Wires for a robot's wrist run along the roll axis, through a hollow reducer whose input spins at up to 3,400 rpm. They need a liner that keeps them off it.

Measure from the seat face in the roll shaft, rearward. The shaft offers a 22 mm bore, 9 mm deep, and two M3 threads on a 32 mm circle. The spinning bore is 21 mm across and runs from 10 to 78 mm. Round its rear end six screw heads spin with it; they leave a free circle of 22 mm and reach to 80.8 mm. A fixed bracket stands at 83.5 mm. Around the seat stand screw heads that leave a free circle of 39 mm; ahead of it there is ample room.

The liner turns with the shaft, ±180°, while the wires twist and rub inside. Their plugs, 10 × 7 mm, must pass through. We need 1,000 a year.

Wires that twist and rub want a smooth, insulating wall, so the tube is acetal. It is turned from rod, since 1,000 a year hardly repays a mould.

Two diameters decide the section. Outside, 19 mm leaves 1 mm all round to the spinning bore. Inside, 16 mm passes a 10 × 7 mm plug, which is 12.2 mm across its corners. That leaves a 1.5 mm wall.

The tube reaches 82 mm behind the seat face, 4 mm past the end of the spinning bore, so no wire can touch its edge. The screw heads that spin there set this length: a tube that stops at 80 mm ends 0.8 mm short of their rear ends, and a wire that bows out sharply can touch them. At 82 mm it ends 1.2 mm past the heads and 1.5 mm short of the bracket. A 21.8 mm shoulder centres it in the shaft. The collar is 38.4 mm across, just inside the ring of screw heads, and 4 mm thick, with two 3.4 mm holes.

The front mouth flares from 16 to 20 mm, so that the wires bend over a slope and not an edge.

The model, in build123d:

```python
"""Cable tube, about z, which points forward. The seat face lies at z = 30."""

import math
from collections import namedtuple
from build123d import *

CLEAR = {3: 3.4, 4: 4.5, 5: 5.5, 6: 6.6, 8: 9, 10: 11}
CUT = Mode.SUBTRACT


def xy(z, x=0, y=0):
    return Plane((x, y, z), (1, 0, 0), (0, 0, 1))


def polar(radius, angle):
    return radius * math.cos(math.radians(angle)), radius * math.sin(math.radians(angle))


def ring(circle, count, first=0):
    return [polar(circle / 2, first + 360 * k / count) for k in range(count)]


def outline(corners):
    """A sketch through corners (u, v) or (u, v, radius)."""
    if not isinstance(corners, list):
        return corners
    points = [c[:2] for c in corners]
    turn = sum(a[0] * b[1] - b[0] * a[1] for a, b in zip(points, points[1:] + points[:1]))
    with BuildSketch() as sketch:
        Polygon(*points[::1 if turn > 0 else -1], align=None)
        for u, v, radius in (c for c in corners if len(c) > 2 and c[2]):
            fillet(sketch.vertices().sort_by_distance((u, v, 0))[0], radius)
    return sketch.sketch


def stadium(u0, u1, width):
    with BuildSketch() as sketch:
        with Locations(((u0 + u1) / 2, 0)):
            SlotCenterToCenter(u1 - u0, width)
    return sketch.sketch


def prism(plane, corners, height, draft=0, edge=0, mode=Mode.ADD):
    """Extrudes an outline from a plane, with draft and a rounded far edge."""
    way = plane.z_dir * math.copysign(1, height)
    face = plane * outline(corners).face()
    with BuildPart() as body:
        extrude(face if face.normal_at().dot(way) > 0 else -face, abs(height), taper=draft)
        if edge:
            fillet(body.faces().sort_by(Axis(plane.origin, way))[-1].edges(), edge)
    add(body.part, mode=mode)


def turned(profile, plane=Plane.XY, mode=Mode.ADD, arc=360):
    """Revolves corners (radius, height) about a plane's normal."""
    section = Plane(plane.origin, plane.x_dir, -plane.y_dir) * outline(profile).face()
    revolve(section, Axis(plane.origin, plane.z_dir), arc, mode=mode)


Feature = namedtuple("Feature", "kind points way d depth pitch lead")


def feature(kind, plane, spots, d, depth, side=1, pitch=0, lead=0):
    return Feature(kind, [plane.from_local_coords((u, v, 0)) for u, v in spots], plane.z_dir * side, d, depth, pitch, lead)


def drilled(plane, spots, d, depth, side=1):
    return feature("drill", plane, spots, d, depth, side)


def cutter(f):
    """What one hole of a feature takes away, below z = 0."""
    r, floor = f.d / 2, -f.depth
    profile = [(0, 0), (r + f.lead, 0), (r, -f.lead)] if f.lead else [(0, 0), (r, 0)]
    profile += [(r, floor)]
    if f.kind == "tap":  # the tap drill runs on for three pitches
        core = r - f.pitch / 2
        profile += [(core, floor), (core, floor - 3 * f.pitch)]
        floor -= 3 * f.pitch + core * math.tan(math.radians(20))
    if f.kind == "ream":  # the drill runs on past the reamer
        profile += [(r - 0.1, floor), (r - 0.1, floor - 0.6)]
        floor -= 0.6 + (r - 0.1) * math.tan(math.radians(20))
    with BuildPart() as tool:
        turned(profile + [(0, floor)])
    return tool.part


def over(f, lift=0, frame=Location()):
    """The places of the screws of a feature, with their heads lift above it."""
    return [frame * Plane(p + f.way * lift, z_dir=f.way).location for p in f.points]


def machine(features):
    for f in features.values():
        if f.kind == "slot":
            start, end = f.points
            prism(Plane(start, end - start, f.way), stadium(0, (end - start).length, f.d), -f.depth, mode=CUT)
        else:
            tool = cutter(f)
            add([place * tool for place in over(f)], mode=CUT)


ROLL_OUTPUT_Z = 19
ROLL_FLOOR = 30
# The rear end lies between the spinning screw heads, which reach to z = -50.8, and the fixed bracket at -53.5.
TUBE_D, TUBE_BORE, TUBE_SEAT, TUBE_REAR, TUBE_COLLAR, TUBE_SPOTS = 19, 16, 22, -52, (19.2, 4), ring(32, 2, 22.5)
TUBE_OUTSIDE = [(TUBE_D / 2 - 0.4, TUBE_REAR), (TUBE_D / 2, TUBE_REAR + 0.4), (TUBE_D / 2, ROLL_OUTPUT_Z + 2), (TUBE_SEAT / 2 - 0.4, ROLL_OUTPUT_Z + 2),
                (TUBE_SEAT / 2 - 0.1, ROLL_OUTPUT_Z + 3), (TUBE_SEAT / 2 - 0.1, ROLL_FLOOR), (TUBE_COLLAR[0], ROLL_FLOOR), (TUBE_COLLAR[0], ROLL_FLOOR + TUBE_COLLAR[1])]
TUBE_CUTS = {"screw holes": drilled(xy(ROLL_FLOOR + TUBE_COLLAR[1]), TUBE_SPOTS, CLEAR[3], TUBE_COLLAR[1])}
TUBE_INSIDE = [(TUBE_BORE / 2 + 2, ROLL_FLOOR + TUBE_COLLAR[1]), (TUBE_BORE / 2, ROLL_FLOOR + 1), (TUBE_BORE / 2, TUBE_REAR + 1), (TUBE_BORE / 2 + 0.5, TUBE_REAR)]
profile = TUBE_OUTSIDE + TUBE_INSIDE
cuts = TUBE_CUTS

with BuildPart() as part:
    turned(profile)
    machine(cuts or {})

result = part.part
```
